This holder fixes the contacts of a burn-in socket under a floating chip nest. Datum: centre of the board face, z up, mm. Blade positions repeat every 90°.

- Sixteen blades 0.2 thick, pressed in from above: shanks 0.65 long, barbed to 0.85, at (2.75,±0.75), (3.75,0.25), (4.75,-0.25). Their bars run radially on z2, out to 7.9, with tabs 0.5 high on to 8.9, and must stand upright. Spring arms move above z3.7.
- Later versions: tails on the same 0.5 grid, out to 8.75.
- Centre probe: tail Ø0.6, barb Ø0.68, shoulder at z2.
- Nest: stops at z4.6 under 14 N at most; bores Ø1.3 at (±3,±3), up to z7. It must be guided before it meets blade tips at z6.1. Springs Ø1.5 inside sit below it at z2.
- Base: cross opening of 21.9×12 bars, widened to 12.4 out to 7.8; roof z2, rebated over the blades' tabs and open over a cross of 16.4×4.2 bars and an 8.4 square; pegs Ø1.2 at (±5.15,±5.15), heads Ø1.7, z0.6–1.1; end tongues 9.3×1.9.
- Rinsing gap above the board.
- -55 to 150 °C; 20,000 yearly.

Barbs have to bite without cracking the thin webs, which calls for a tough resin that stands 150 °C: unfilled PEI, injection-moulded on ground core blades.

The body is a cross-shaped plate 1.5 mm thick, held 0.5 mm off the board for rinsing. Its slots are 0.65 x 0.22 mm. Slots in one row lie 1.5 mm apart, and the rows are staggered on the 0.5 mm grid. There are 152, so that later versions can place tails further out; sixteen are used now. The outermost row does not yet serve: its slots run out to 9.075, but the notches for the base's tongues start at 8.95, so six of its eight slots in each arm are open at the end and cannot hold a barb. No change of the holder alone cures this, because the tongues themselves start at 9.05. The lead engineer has to choose before the moulds are made: either notches and tongues are shortened together at their inner ends from 1.9 to 1.4 mm, which leaves a wall of 0.375 mm, or later versions place no tails beyond 7.75 in front of the tongues. Until then the notches stay at 1.9 mm, so that the holder fits the base.

On top, four combs keep the bars upright between ribs 0.28 mm thick and 0.6 high. Their side walls rise to z 4.6 and stop the nest, so the blades never take the full clamp force.

Four 1.2 mm posts reach z 6.8, which is 0.7 above the tips, so the nest is guided before it meets them. They also centre the springs.

A 2 mm boss in the middle stands on the board under the probe. Counterbores take the peg heads.

CAD program (CadQuery, mm):

```python
"""Holder."""

import cadquery as cq

DRAFT = 0.5
PLAY = 0.1  # a side, between mouldings
SEAM = 0.05  # a side, between pieces that locate each other
PITCH = 0.5
FOOT_H = 0.5
PEG_XY, PEG_D, STAKE_Z = 5.15, 1.2, 1.1
HEAD_R = 0.35
HOLDER_L, HOLDER_W, HOLDER_Z = 21.7, 11.8, 2
TONGUE_L = 1.9
TONGUE_W = 9.3
BOSS_D = 2
SLOT_L, SLOT_W, FIRST_ROW, ROW_PITCH = 0.65, 0.22, 2.75, 1
ROWS = [(2, 0), (3, 0.5), (5, -0.5), (6, 0), (7, 0.5), (7, -0.5), (8, 0)]  # slots, stagger in pitches
STAKE_BORE = 2
CROSS_R = 0.9  # keeps a wall beside the counterbores
COMB_L, COMB_W, COMB_Z, CHANNEL_W = 16.2, 4, 2.6, 1.9
GUIDE_XY, GUIDE_D, GUIDE_Z = 3, 1.2, 6.8  # posts on which the nest floats
NEST_Z = 4.6
PROBE_D = 0.6


def level(z):
    return cq.Workplane("XY", origin=(0, 0, z))


def corners(z, xy):
    return level(z).rarray(2 * xy, 2 * xy, 2, 2)


def cross(length, width):
    return cq.Sketch().rect(length, width).rect(width, length).clean()


def lanes(row):
    """Where the slots of a row lie across an arm of the holder."""
    count, stagger = ROWS[row]
    return [PITCH * (stagger + 3 * (i - (count - 1) / 2)) for i in range(count)]


# Cross plate; sixteen of its slots take contacts
plate_z = HOLDER_Z - FOOT_H
inner = HOLDER_W / 2 + 0.1
holder = (
    level(FOOT_H)
    .placeSketch(cross(HOLDER_L, HOLDER_W))
    .extrude(plate_z)
    .edges("|Z")
    .edges(cq.selectors.BoxSelector((-inner, -inner, 0), (inner, inner, HOLDER_Z)))
    .fillet(CROSS_R)
)
tongues = (
    level(FOOT_H)
    .polarArray((HOLDER_L - TONGUE_L) / 2, 0, 360, 4)
    .rect(TONGUE_L, TONGUE_W + 2 * PLAY)
    .extrude(plate_z)
)
holder = holder.cut(tongues)
slots = [(FIRST_ROW + row * ROW_PITCH, y) for row in range(len(ROWS)) for y in lanes(row)]
arm_slots = level(FOOT_H).pushPoints(slots).rect(SLOT_L, SLOT_W).extrude(plate_z)
for turn in range(4):
    holder = holder.cut(arm_slots.rotate((0, 0, 0), (0, 0, 1), 90 * turn))
holder = holder.cut(corners(FOOT_H, PEG_XY).circle(PEG_D / 2 + SEAM).extrude(plate_z))

# Counterbores for the staked heads
holder = holder.cut(corners(0, PEG_XY).circle(STAKE_BORE / 2).extrude(STAKE_Z))

# The centre boss stands on the board, and the plate above it grips the probe's barb
holder = holder.union(level(0).circle(BOSS_D / 2).extrude(FOOT_H))
holder = holder.cut(level(0).circle(PROBE_D / 2).extrude(HOLDER_Z))

# Four combs hold the blades upright; their side walls are the stop of the nest
combs = level(HOLDER_Z).placeSketch(cross(COMB_L, COMB_W)).extrude(NEST_Z - HOLDER_Z, taper=DRAFT)
channels = level(COMB_Z).placeSketch(cross(COMB_L, CHANNEL_W)).extrude(NEST_Z)
centre = level(HOLDER_Z).rect(CHANNEL_W, CHANNEL_W).extrude(NEST_Z)
blades = level(HOLDER_Z).rarray(1, PITCH, 1, 4).rect(COMB_L, SLOT_W).extrude(NEST_Z)
holder = (
    holder.union(combs)
    .cut(channels)
    .cut(centre)
    .cut(blades)
    .cut(blades.rotate((0, 0, 0), (0, 0, 1), 90))
)

# Guide posts, which enter the nest before the tips do
guides = corners(HOLDER_Z, GUIDE_XY).circle(GUIDE_D / 2).extrude(GUIDE_Z - HOLDER_Z)
holder = holder.union(guides).edges(">Z").fillet(HEAD_R)

result = holder
```
